Design the screw for a friction joint on a bench stand. Two steel plates, each 2 mm thick, squeeze two 5.4 mm balls between them. The screw passes midway between the balls, whose centres are 8 mm to either side, through a 3.2 mm hole in each plate. With the balls gripped, the plates' outer faces are 8.0 mm apart. An M3 wing nut, with 3.5 mm of thread, goes on from the far side.

The user tightens the nut to about 0.3 N m with one hand and steadies the screw with the other, without tools. That pulls about 500 N. A quarter turn back must free the joint. Each stand has four, so 400,000 a year, and the price is tight. Hands are often sweaty.

Since fingers must steady the screw while the nut is tightened, it gets a flat paddle for a head: 6.5 mm across and 1.8 mm thick, with rounded edges.

At 400,000 a year it is cold headed from C10C steel. The blank is headed to a ball on a collar, the ball is flattened sideways, and the thread is rolled. Nothing is cut away. Nickel plating follows.

A paddle alone would bear on the plate with two narrow ends beside the hole. The round collar under it, 4.8 mm across and 0.8 mm high, covers the 3.2 mm hole all round and presses with about 50 MPa at 500 N.

The M3 shank is 13.5 mm long: 8.0 mm for the joint, 3.5 mm for the nut, and 2 mm to spare for starting the nut while the plates still sit loosely. Its thread carries about 100 MPa (500 N / 5.03 mm²). The tip is chamfered.

The model, in CadQuery:

```python
"""Clamp screw."""

from math import sqrt
import cadquery as cq

EDGE = 0.4
SCREW_D = 3
PADDLE_D = 6.5
PADDLE_T = 1.8
COLLAR_H = 0.8
CLAMP_L = 13.5
CLAMP_COLLAR = 4.8


def paddle_centre(collar_d):
    return COLLAR_H + sqrt(PADDLE_D**2 - collar_d**2) / 2


length = CLAMP_L
collar_d = CLAMP_COLLAR

paddle = (
    cq.Workplane("XZ", origin=(0, PADDLE_T / 2, paddle_centre(collar_d)))
    .circle(PADDLE_D / 2)
    .extrude(PADDLE_T)
    .edges("%CIRCLE")
    .fillet(EDGE)
)
above_collar = cq.Workplane("XY", origin=(0, 0, COLLAR_H)).box(
    2 * PADDLE_D, 2 * PADDLE_D, 2 * PADDLE_D, centered=(True, True, False)
)
collar = cq.Workplane("XY").circle(collar_d / 2).extrude(COLLAR_H)
shank = cq.Workplane("XY").circle(SCREW_D / 2).extrude(-length)

screw = (
    paddle.intersect(above_collar)
    .union(collar)
    .union(shank)
    .faces("<Z")
    .edges()
    .chamfer(EDGE)
)

result = screw
```
